A drone's motor controller, bought as a potted module, needs a housing that sheds its heat into the rotor's wash; in hover it passes 68 A at 66.6 V, and I assume 2% becomes heat, 90 W. The housing sits on the arm's flank: heights are measured level from the arm's axis, x along the arm and y across it, which is up and down, from the module's centre, in mm. The housing closes on a plate at height 34, 84 wide, with M4 screws at x -78 and 84, y ±35.5; the motor's leads leave through an open window in it, x 74 to 90 and y ±28. The module's mounting face is at 60, with M3 screws at x ±66, y 0; its 120 x 58 hot face, with its thermal pad on, is at 67.5, and capacitors rise to 76 between x -34 and -7. A lamp 16 x 48 sits outside at x -85 and needs a lead hole, and a motor guard begins at x 105. Pesticide and washing are daily, and 12,000 are made a year.

The 90 W has to leave through metal, so the case is an A380 die casting that also serves as the heat sink. It is painted, because pesticide attacks the bare alloy. Sheet metal would need a separate finned block.

The roof is 2.5 mm thick with its underside at 67.5 mm, where the module's hot face meets it through a thermal pad. Eighteen fins at a 7 mm pitch, 3 mm thick at the rim and drafted to about 2 mm on the roof, stand 10 mm above the roof and run down the sides. They add about 28,000 mm² to a roof of some 14,800 mm². They run across the arm, in line with air that flows down past it.

Over the capacitors the roof rises to 80 mm, which leaves 1.5 mm above them. The fins stop short of the lamp's seat. The case is 190 mm long and ends 10 mm before the guard. Posts under the roof take the module's screws, and blocks at the rim take the plate's. Everything draws square to the rim, so the die needs no slides.

Wash water can enter by the leads' window, and without a drain it would stand about 11 mm deep in the capacitors' bay, the lowest place. So each long wall has a notch at the rim at x -20, 6 mm wide and 3 mm high; both walls, because either can be the lower one. The walls' draft leads the water to the rim, and the notches draw with the rest. In the corners beyond the plate's screw blocks up to 6 mm of water, under 2 ml in each, can still stand; it lies on painted metal, below the module.

The model, in build123d:

```python
"""Controller case."""

import math
from build123d import *

ESC_HALF = (95, 42)
ESC_SEAT = 34
ESC_ROOF = 70
ESC_FINS = 80
ESC_SCREW_Y = 35.5
CASE_SCREWS = [(x, y) for x in (-78, 84) for y in (-ESC_SCREW_Y, ESC_SCREW_Y)]
MODULE_SCREW_X, MODULE_Z = (-66, 66), 60
PITCH = {2.5: 0.45, 3: 0.5, 4: 0.7, 5: 0.8, 6: 1, 8: 1.25, 10: 1.5, 12: 1.75}
UP = (0, 0, 1)
DOWN = (0, 0, -1)
ALONG_X = Plane.YZ  # sketches in y and z, heights along x


def tan(degrees):
    return math.tan(math.radians(degrees))


def rect(x0, x1, y0, y1, r=0):
    return [(x0, y0, r), (x1, y0, r), (x1, y1, r), (x0, y1, r)]


def outline(points, z=0, inset=0):
    """The closed wire through (x, y) or (x, y, corner radius), moved inward by inset."""
    at = [Vector(p[0], p[1], z) for p in points]
    turn = math.copysign(1, sum(a.cross(b).Z for a, b in zip(at, at[1:] + at[:1])))
    corners = []
    for k, p in enumerate(at):
        a, b = (p - at[k - 1]).normalized(), (at[(k + 1) % len(at)] - p).normalized()
        p += Vector(-a.Y - b.Y, a.X + b.X) * (turn * inset / (1 + a.dot(b)))
        if len(points[k]) < 3 or not points[k][2]:
            corners.append([p])
            continue
        r, half = max(points[k][2] - inset * turn * math.copysign(1, a.cross(b).Z), 0.3), math.acos(a.dot(b)) / 2
        corners.append([p - a * (r * math.tan(half)), p + (b - a).normalized() * (r / math.cos(half) - r), p + b * (r * math.tan(half))])
    edges = []
    for corner, following in zip(corners, corners[1:] + corners[:1]):
        if len(corner) == 3:
            edges.append(Edge.make_three_point_arc(*corner))
        if (following[0] - corner[-1]).length > 1e-5:
            edges.append(Edge.make_line(corner[-1], following[0]))
    return Wire(edges)


def slab(points, z0, z1, draft=0, inset=0, at=Plane.XY, past=0):
    """An outline at z0, extruded to z1 and narrowing by draft. past carries it on behind z0."""
    if not draft:
        return at * Solid.extrude(Face(outline(points, z0, inset)), (0, 0, z1 - z0))
    first = outline(points, z0 - math.copysign(past, z1 - z0), inset - past * tan(draft))
    return at * Solid.make_loft([first, outline(points, z1, inset + abs(z1 - z0) * tan(draft))], ruled=True)


def post(x, y, d, z0, z1, draft=0, at=Plane.XY):
    """A round boss or pin of diameter d at z0, narrowing toward z1."""
    foot, height = Plane((x, y, z0), x_dir=(0.6, 0.8, 0), z_dir=(0, 0, z1 - z0)), abs(z1 - z0)
    return at * (Solid.make_cone(d / 2, d / 2 - height * tan(draft), height, foot) if draft else Solid.make_cylinder(d / 2, height, foot))


def half_section(points):
    """The face through (radius, z) that a round piece is revolved from."""
    return Plane.XZ * Face(outline(points))


def cut(*shapes):
    add(list(shapes), mode=Mode.SUBTRACT)


def hole(at, along, d, depth, **more):
    """A drilled hole; depth is that of its full diameter. more: ream, countersink."""
    return dict(at=tuple(Vector(at)), along=tuple(Vector(along).normalized()), d=d, depth=depth, **more)


def tapped(at, along, size, length, **more):
    return hole(at, along, round(size - PITCH[size], 2), length + 3 * PITCH[size], tap=size, tap_depth=length, **more)


def drill(holes):
    """Takes the holes out of the piece that is being built."""
    tools = []
    for h in holes:
        r, depth = h["d"] / 2, h["depth"]
        wide, length = h.get("tap", h.get("ream", h["d"])) / 2, h.get("tap_depth", depth - 0.5)
        mouth = max(h.get("countersink", 0) / 2, wide)
        points = [(0, -1.5), (mouth, -1.5), *([(mouth, 0), (wide, mouth - wide)] if mouth > wide else []), *([(wide, length), (r, length)] if wide > r else []), (r, depth), (0, depth + 0.6 * r)]
        tools.append(Plane(h["at"], z_dir=h["along"]) * Solid.revolve(half_section(points), 360, Axis.Z))
    cut(*tools)


LAMP_X = -85
DRAIN_X, DRAIN_W, DRAIN_H = -20, 6, 3  # a notch at the rim of both long walls, as either can be the lower one


def controller_case_casting():
    hx, hy = ESC_HALF
    body, label = rect(-hx, hx, -hy + 3, hy - 3, 7), rect(-38, -3, -hy, hy, 4)
    with BuildPart() as case:
        add([slab(body, ESC_SEAT, ESC_ROOF, 1), slab(label, ESC_SEAT, ESC_FINS, 1)])
        with BuildPart(mode=Mode.PRIVATE) as fins:
            add([slab(rect(x - 1.5, x + 1.5, -hy, hy), ESC_SEAT, ESC_FINS, 0.7) for x in (*range(-73, -40, 7), *range(3, 88, 7))])
            add(slab([(-50, 30), (50, 30), (50, 64), (34, 82), (-34, 82), (-50, 64)], -100, 100, at=ALONG_X), mode=Mode.INTERSECT)
        add(fins.part)
        cut(slab(body, ESC_SEAT, ESC_ROOF - 2.5, 1, inset=2.5, past=1), slab(label, ESC_SEAT, ESC_FINS - 2.5, 1, inset=2.5, past=1))
        cut(slab(rect(DRAIN_X - DRAIN_W / 2, DRAIN_X + DRAIN_W / 2, -hy - 5, hy + 5), ESC_SEAT, ESC_SEAT + DRAIN_H, 3, past=1))
        add([slab(rect(x - 4, x + 4, y * 0.87, y * 1.07, 2), ESC_SEAT, ESC_ROOF - 1, -0.6) for x, y in CASE_SCREWS])
        add([post(x, 0, 9, MODULE_Z, ESC_ROOF - 1, -2) for x in MODULE_SCREW_X])
    return case.part


def controller_case_holes():
    return [tapped((x, y, ESC_SEAT), UP, 4, 10) for x, y in CASE_SCREWS] + [tapped((x, 0, MODULE_Z), UP, 3, 5.5) for x in MODULE_SCREW_X] + [hole((LAMP_X, 0, ESC_ROOF), DOWN, 4, 4)]


with BuildPart() as case:
    add(controller_case_casting())
    drill(controller_case_holes())

result = case.part
```
